In our oven door's hinge a slotted link slides over a fixed roller, and the end of the slot stops the door. Your part holds that roller out from the fixed hinge plate.

Datum is the plate's outer face. An M6 bolt of class 12.9, with a 22 mm washer under its head, runs through your part and the plate into a nut. The link is 5 mm thick, lies from 6 to 11 mm out, and has a slot 14.5 mm wide. The roller is bronze: 10 mm bore, 14 mm outside, 5.6 mm long, centred on the link. It must turn freely when the bolt is tight.

When someone stands on the open door, the link pulls sideways on the roller with 6 kN. Grease is allowed; the place is warm. 6,000 a year.

The bolt has to be tight while the roller turns, so the bush takes the clamping force and is a little longer than the roller needs. It is turned from 42CrMo4 bar, quenched and tempered, then zinc-plated and baked, since hydrogen from the plating can make so strong a steel brittle.

A collar 20 mm in diameter and 5.5 mm long stands on the plate. Beyond it, a 9.92 mm journal, 6 mm long, carries the 5.6 mm roller with 0.4 mm of end play and 0.08 mm in the bore. The collar is wider than the link's slot, so collar and washer keep the link in its plane, with 0.5 mm free on each side.

The broad collar also steadies the bush against tilting: 6 kN acts 8.5 mm from the plate, or 51 N·m. At the shoulder the lever is only 3 mm. With a bore of 6.4 mm for the bolt, 18 N·m on 79 mm³ gives about 230 MPa. The clamping force comes on top: a tight M6 bolt of class 12.9 pulls with about 17 kN, which on the journal's 45 mm² is another 380 MPa. On the pressed side that makes 610 MPa, and free-cutting steel of this size yields from about 375 MPa. In that steel the journal would be some 60% over: it would be squeezed a little shorter, and the bolt would lose tension. Hence the 42CrMo4: quenched and tempered, it yields at no less than 750 MPa in 20 mm bar, and the journal uses 81% of that.

The model, in CadQuery:

```python
"""Guide bush, of 42CrMo4, quenched and tempered."""

import cadquery as cq

PLATE = 5
PLAY = 0.5
ROLLER_BORE = 10
BUSH_D, BUSH_COLLAR, BUSH_L, M6_HOLE = ROLLER_BORE - 0.08, 20, 2 * PLATE + 3 * PLAY, 6.4

collar = cq.Workplane("XY").circle(BUSH_COLLAR / 2).extrude(PLATE + PLAY)

result = (
    cq.Workplane("XY")
    .circle(BUSH_D / 2)
    .extrude(BUSH_L)
    .union(collar)
    .faces(">Z")
    .workplane()
    .hole(M6_HOLE)
)
```
